Inside an underwater vehicle's round hull, an electronics tray is held at its rear end only. This part carries the front end, and slides along the bore whenever the tray is drawn out.

- Hull bore 114 mm, anodised aluminium; don't scratch it.
- The tray ends in a lip 60 mm wide, which reaches from 10 mm above the hull's axis to 6 mm below. It takes two M4 screws, 20 mm to either side on the axis.
- It bears about 7 N, and more when the vehicle is set down hard.
- A compass board, 18 x 14 mm, is taped on with its middle 46 mm above the axis. A leak probe, 12 x 6 mm, is taped on 50 mm below it.
- Five thin cords pass forward, 34 mm above the axis.
- Dry air; nothing magnetic. 100 a year.

A plastic disc does all of this: it slides on anodising without scratching it, and doesn't disturb the compass. I rout it from 5 mm ABS sheet with a 3 mm cutter, in one operation with no bends. It mustn't be cut by laser: ABS melts to a rough edge, which would rub on the bore, and its fumes contain hydrogen cyanide.

It is 113.2 mm across, so it has 0.4 mm of play all round in the bore. That is loose enough to slide freely, and holds the tray's front end close to the axis.

The upper window is 52 mm wide and runs from 14 to 38 mm above the axis, so the cords pass through with their plugs. It stops 1 mm below the compass, which keeps its full backing. A second window lies between 12 and 42 mm below the axis and leaves the leak probe's place whole. The band between the windows backs the tray's lip and has two 4.5 mm holes for the screws.

CAD program (CadQuery, mm):

```python
"""Tray guide. Carries the tray's front end in the tube."""

import cadquery as cq

WINDOW_R = 10
CLEAR = {3: 3.4, 4: 4.5, 5: 5.5, 6: 6.6}  # ISO 273, medium
GUIDE_D, GUIDE_T, GUIDE_X = 113.2, 5, 20
GUIDE_WINDOWS = [(-26, 26, 14, 38), (-26, 26, -42, -12)]
SIDES = (1, -1)  # port, starboard


def window(x0, x1, y0, y1, radius=WINDOW_R):
    return (
        cq.Workplane("XY")
        .center((x0 + x1) / 2, (y0 + y1) / 2)
        .rect(x1 - x0, y1 - y0)
        .extrude(GUIDE_T)
        .edges("|Z")
        .fillet(radius)
    )


guide = (
    cq.Workplane("XY")
    .circle(GUIDE_D / 2)
    .extrude(GUIDE_T)
    .faces(">Z")
    .workplane(origin=(0, 0, GUIDE_T))
    .pushPoints([(s * GUIDE_X, 0) for s in SIDES])
    .hole(CLEAR[4])
)
for opening in GUIDE_WINDOWS:
    guide = guide.cut(window(*opening))

result = guide
```
